The forearm of a long-reach robot needs its main tube. Datum: the rear joint face; the front joint face is at 895 mm.

- Rear: a 95.96 mm spigot, 4 mm high, enters the tube; eight M8 threads on 150 mm from 22.5°; 6 mm dowel 60 mm out at 45°.
- Front: the wrist has a recess 88 × 5 mm, eight M8 threads on 130 mm from 22.5°, and a 6 mm dowel on that circle at 45°. In the recess lies a 76 mm rubber insert, 2.5 mm below the joint face, which the tube must squeeze by 1.5 mm.

Angles run clockwise from the top, seen from the rear. Screws carry 15 mm washers. Four leads with 14.5 mm plugs run inside and twist ±190°. The front 500 mm must pass a 250 mm square opening. Add an M6 thread underneath at 830 mm for a hose clip.

Load: 400 N, centred 600 mm ahead of the front joint. Every kilogram counts. 300 a year.

Weight and 300 a year point to a sand casting in A356, heat-treated to T6. It is cast lying, round one core, and brings flanges, ribs and clip boss with it. A drawn tube would need two flanges welded on and trued.

The slimmest part starts about 170 mm from the rear: 96 mm outside with a 7 mm wall. There the moment is 400 × 1.325 = 530 N m, and on 40,600 mm³ that is 13 MPa. Stiffness sets the diameter, not stress. Toward the rear the tube flares, and four ribs about 14 mm thick carry the load into the 172 mm flange, between the screws.

The screws lie beside the tube. A 56 mm cutter mills their seats at the rear, and the front collar is turned clear behind.

The front spigot is 87.96 mm and 4 mm high. Its 68 mm bore leaves a rim that presses the insert 1.5 mm. Both joints are machined with the tube standing upright.

The part in CadQuery (millimetres):

```python
"""Forearm tube. It lies along x with its top toward +z; the rear joint face is at x = 320."""

import math
import cadquery as cq

STOCK = 3  # on cast faces that are machined
DRAFT = 1.5
PLAY = 0.04
WASHER = (15, 1.6)  # hardened and captive, under the M8 heads of both joints
FOREARM_DOWEL = (6, 16)
LEAD = 0.5
PITCH = {3: 0.5, 4: 0.7, 5: 0.8, 6: 1, 8: 1.25, 10: 1.5, 12: 1.75, 16: 2}
CLEAR = {3: 3.4, 4: 4.5, 5: 5.5, 6: 6.6, 8: 9, 10: 11, 12: 13.5, 16: 17.5}
TAP_DRILL = {3: 2.5, 4: 3.3, 5: 4.2, 6: 5, 8: 6.8, 10: 8.5, 12: 10.2, 16: 14}


class Bolts:
    """A set of screws: thread, length, the thickness that they clamp, and their places on the face."""

    def __init__(self, m, length, grip, places):
        self.m = m
        self.length = length
        self.grip = grip
        self.places = places

    @property
    def thread(self):
        return math.ceil(self.length - self.grip + 1.5 * PITCH[self.m])

    @property
    def drilled(self):
        return self.thread + math.ceil(2 * PITCH[self.m])

    @property
    def dowel(self):
        """The place of a dowel on the screws' circle, midway between the first two."""
        (x, y), (u, v) = self.places[:2]
        return polar(math.hypot(x, y), math.degrees(math.atan2(y + v, x + u)))


def polar(r, angle):
    return r * math.cos(math.radians(angle)), r * math.sin(math.radians(angle))


def ring(pcd, count, start=0):
    return tuple(polar(pcd / 2, start + 360 * k / count) for k in range(count))


TUBE_BACK = 320
FLARE_D = 172
FLARE_T = 14
FLARE_PILOT = 96
PILOT_H = 4
FLARE_BOLTS = Bolts(8, 25, FLARE_T + WASHER[1], ring(150, 8, 22.5))
FLARE_DOWEL = polar(60, 45)
TUBE_FRONT, COLLAR_D, COLLAR_T, COLLAR_PILOT = 1215, 148, 18, 88
TUBE_SHAPE = [(TUBE_BACK + FLARE_T, 65), (400, 56), (470, 48), (640, 48), (1150, 54), (TUBE_FRONT - COLLAR_T, 55)]  # along, radius
TUBE_WALL, FLARE_RIB_T, FLARE_RIB_END = 7, 14, 462
SEAT_CUTTER, FLARE_SEATS = (56, 8), ring(189, 8, 22.5)  # round seats under the screw heads
COLLAR_BOLTS = Bolts(8, 35, COLLAR_T + WASHER[1], ring(130, 8, 22.5))
TUBE_BOSS_D, TUBE_BOSS_X, TUBE_BOSS_Z, TUBE_BOSS_BOLT = 28, 1150, -62, Bolts(6, 6, 0, [(0, 0)])  # under the tube, for a user's cable clip


def dowel_depth(dowel):
    return dowel[1] / 2 + 1


def outline(points, rounds):
    """A polygon with some corners rounded: (corner, radius) for each."""
    sketch = cq.Sketch().polygon([*points, points[0]])
    for (x, y), r in rounds:
        sketch = sketch.vertices(cq.selectors.NearestToPointSelector((x, y, 0))).fillet(r).reset()
    return sketch


def turned(points):
    """Revolves a half section of (along, radius) about the x axis."""
    return cq.Workplane("XZ").polyline(points).close().revolve(360, (0, 0, 0), (1, 0, 0))


def opposite(place):
    """A place on a face that looks along one way, as seen on the face that meets it."""
    return place[0], -place[1]


TUBE_BOSS = cq.Plane((TUBE_BOSS_X, 0, TUBE_BOSS_Z), (1, 0, 0), (0, 0, -1))
FLARE_FACE = cq.Plane((TUBE_BACK, 0, 0), (0, 0, 1), (-1, 0, 0))
COLLAR_FACE = cq.Plane((TUBE_FRONT, 0, 0), (0, 0, 1), (1, 0, 0))


def tube_form():
    back, front, flare_r, collar_r = TUBE_BACK - STOCK - 2, TUBE_FRONT + PILOT_H + STOCK + 1, FLARE_D / 2 + STOCK, COLLAR_D / 2
    (first, first_r), *middle, (last, last_r) = TUBE_SHAPE
    section = outline(
        [(back, 0), (back, flare_r), (first + 1, flare_r), (first + 4, first_r), *middle,
         (last - STOCK - 2, last_r), (last - STOCK + 1, collar_r), (front, collar_r), (front, 0)],
        [((first + 4, first_r), 3), (TUBE_SHAPE[2], 300)],
    )
    form = cq.Workplane("XZ").placeSketch(section).revolve(360, (0, 0, 0), (1, 0, 0))

    shoulder = (TUBE_BACK + 40, FLARE_D / 2 - 2)
    rib = outline(
        [(TUBE_BACK + 4, 0), (FLARE_RIB_END, 0), (FLARE_RIB_END, 44), shoulder, (TUBE_BACK + 4, FLARE_D / 2 - 1)],
        [(shoulder, 40)],
    )
    # the ribs at the sides are widest on the parting plane z = 0
    half = cq.Workplane("XY").placeSketch(rib).extrude(FLARE_RIB_T / 2, taper=DRAFT)
    side = half.union(half.mirror("XY"))
    # the upright ribs grow thinner away from it
    reach, low = 100, FLARE_RIB_T / 2 + 1
    fall = reach * math.tan(math.radians(DRAFT))
    gable = (
        cq.Workplane("YZ")
        .polyline([(-low, 0), (low, 0), (low - fall, reach), (fall - low, reach)])
        .close()
        .extrude(FLARE_RIB_END + 10)
    )
    upright = cq.Workplane("XZ", origin=(0, FLARE_RIB_T, 0)).placeSketch(rib).extrude(2 * FLARE_RIB_T).intersect(gable)

    boss = (
        cq.Workplane("XZ", origin=(TUBE_BOSS_X, 0, TUBE_BOSS_Z))
        .polyline([(0, 12), (TUBE_BOSS_D / 2 + 1, 12), (TUBE_BOSS_D / 2, 0), (0, 0)])
        .close()
        .revolve(360, (0, 0, 0), (0, 1, 0))
        .faces("<Z")
        .edges()
        .fillet(3)
    )
    return (
        form.union(side)
        .union(side.mirror("XZ"))
        .union(upright)
        .union(upright.mirror("XY"))
        .union(boss)
    )


def tube_core():
    return turned(
        [(TUBE_BACK - 76, 0), (TUBE_BACK - 70, FLARE_PILOT / 2 - 8), (TUBE_BACK + 12, FLARE_PILOT / 2 - 8),
         (TUBE_BACK + 34, TUBE_SHAPE[0][1] - TUBE_WALL - 4), *((x, r - TUBE_WALL) for x, r in TUBE_SHAPE[1:-1]),
         (TUBE_FRONT - 14, COLLAR_PILOT / 2 - 10), (TUBE_FRONT + 70, COLLAR_PILOT / 2 - 10), (TUBE_FRONT + 76, 0)]
    )


flare = cq.Plane((TUBE_BACK + FLARE_T, 0, 0), (0, 0, 1), (1, 0, 0))
collar = cq.Plane((TUBE_FRONT - COLLAR_T, 0, 0), (0, 0, 1), (-1, 0, 0))

flare_turning = turned(
    [(TUBE_BACK + PILOT_H + 1, 0), (TUBE_BACK + PILOT_H + 1, FLARE_PILOT / 2), (TUBE_BACK + LEAD, FLARE_PILOT / 2),
     (TUBE_BACK, FLARE_PILOT / 2 + LEAD), (TUBE_BACK, FLARE_D / 2 - 1), (TUBE_BACK + 1, FLARE_D / 2),
     (TUBE_BACK + 30, FLARE_D / 2), (TUBE_BACK + 30, 100), (TUBE_BACK - 10, 100), (TUBE_BACK - 10, 0)]
)
r, pilot_r = COLLAR_D / 2, (COLLAR_PILOT - PLAY) / 2
collar_back, neck_r = TUBE_FRONT - COLLAR_T, TUBE_SHAPE[-1][1] + 2
collar_turning = turned(
    [(TUBE_FRONT + PILOT_H, 0), (TUBE_FRONT + PILOT_H, pilot_r - LEAD), (TUBE_FRONT + PILOT_H - LEAD, pilot_r),
     (TUBE_FRONT, pilot_r), (TUBE_FRONT, r - 1), (TUBE_FRONT - 2, r + 1), (collar_back, r + 1), (collar_back, neck_r),
     (collar_back - SEAT_CUTTER[1], neck_r), (collar_back - SEAT_CUTTER[1], 100), (TUBE_FRONT + 20, 100), (TUBE_FRONT + 20, 0)]
)
seats = cq.Workplane(flare).pushPoints(FLARE_SEATS).circle(SEAT_CUTTER[0] / 2).extrude(SEAT_CUTTER[1])

tube = tube_form().cut(tube_core()).cut(flare_turning).cut(collar_turning).cut(seats)

# clearance holes for the screws of both joints
tube = tube.copyWorkplane(cq.Workplane(flare)).pushPoints(FLARE_BOLTS.places).hole(CLEAR[FLARE_BOLTS.m], FLARE_BOLTS.grip)
tube = tube.copyWorkplane(cq.Workplane(collar)).pushPoints(COLLAR_BOLTS.places).hole(CLEAR[COLLAR_BOLTS.m], COLLAR_BOLTS.grip)

# dowel holes
tube = tube.copyWorkplane(cq.Workplane(FLARE_FACE)).pushPoints([opposite(FLARE_DOWEL)]).hole(FOREARM_DOWEL[0], dowel_depth(FOREARM_DOWEL))
tube = tube.copyWorkplane(cq.Workplane(COLLAR_FACE)).pushPoints([COLLAR_BOLTS.dowel]).hole(FOREARM_DOWEL[0], dowel_depth(FOREARM_DOWEL))

# blind tapped hole in the boss
tube = (
    tube.copyWorkplane(cq.Workplane(TUBE_BOSS))
    .pushPoints(TUBE_BOSS_BOLT.places)
    .hole(TAP_DRILL[TUBE_BOSS_BOLT.m], TUBE_BOSS_BOLT.drilled)
    .pushPoints(TUBE_BOSS_BOLT.places)
    .hole(TUBE_BOSS_BOLT.m, TUBE_BOSS_BOLT.thread)
)

result = tube
```
